- Keeps a belt tensioner together until it is bolted to the engine.
- Datum: stem axis; z = 0 at a step in the surrounding tube, engine side positive; bolt toward +y.
- Stem: 16.1 mm, with a groove of 15.5 mm diameter from z = 0.3 to 1.2. Its bolt side is flat, at y = 2.25 there.
- Tube: 16.3 mm bore ahead of the step, 20 mm recess behind it, 3 mm deep to the engine's face.
- An M8 bolt passes at y = 4 and must stay free.
- Fitted by a straight push from the engine side, over a lead-in of 15.4 mm.
- Load: 25 N from a spring, plus handling. None once bolted down.
- It must not turn on the stem.
- 300,000 a year.

Only a clip that springs open can pass the 16.1 mm stem and close in a 15.5 mm groove. Spring steel strip of 0.8 mm does this and leaves 0.1 mm in the groove's width. The clip is blanked flat from hard strip, so it needs no forming.

At 18.2 mm outside it catches the step by 0.95 mm, and keeps 0.9 mm from the recess's wall.

A 10 mm opening toward +y lets the 8 mm bolt through with 1 mm on each side. It also makes the clip flexible enough for the push. The ends turn inward over the stem's flat, 0.5 mm clear of it, and stop the clip from rotating into the bolt's way. Their corners are rounded by 0.5 mm.

CAD program (CadQuery, mm):

```python
"""Retaining clip. A circlip that is open for the bolt; its ends hook over the stem's flat and keep it from turning.

Here z = 0 is the clip's engine-side face and z runs away from the engine, opposite to the brief's.
"""

import math
import cadquery as cq

BEARING_W = 13
BEARING_Z = 29  # from the engine's face
WASHER_T = 2.5
ARM_TOP = BEARING_Z + BEARING_W
HEAD_Z = ARM_TOP + WASHER_T
TUBE_BORE = 16.3
RECESS_DEPTH = 3
STEM_D, STEM_DRAFT, STEM_FLAT, FLAT_PLAY = TUBE_BORE - 0.2, 1, 3, 0.5  # the bolt lies toward +y
GROOVE_D, GROOVE_W, CLIP_PLAY = STEM_D - 0.6, 0.9, 0.3
GROOVE_Z = RECESS_DEPTH - CLIP_PLAY - GROOVE_W - HEAD_Z
CLIP_D, CLIP_T, CLIP_GAP, CLIP_CORNER = 18.2, 0.8, 10, 0.5


def slope(height, angle):
    return height * math.tan(math.radians(angle))


def stem(diameter, flat, height):
    """A round with the stem's flat on the bolt's side."""
    beyond_flat = cq.Workplane("XY").center(0, flat + diameter / 2).rect(diameter, diameter).extrude(height)
    return cq.Workplane("XY").circle(diameter / 2).extrude(height).cut(beyond_flat)


gap = cq.Workplane("XY").center(0, CLIP_D / 2).rect(CLIP_GAP, CLIP_D).extrude(CLIP_T)

clip = (
    cq.Workplane("XY")
    .circle(CLIP_D / 2)
    .extrude(CLIP_T)
    .cut(stem(GROOVE_D, STEM_FLAT - slope(-GROOVE_Z, STEM_DRAFT) + FLAT_PLAY, CLIP_T))
    .cut(gap)
    .edges("|Z")
    .filter(lambda e: e.Center().y > 1)
    .fillet(CLIP_CORNER)
)

result = clip
```
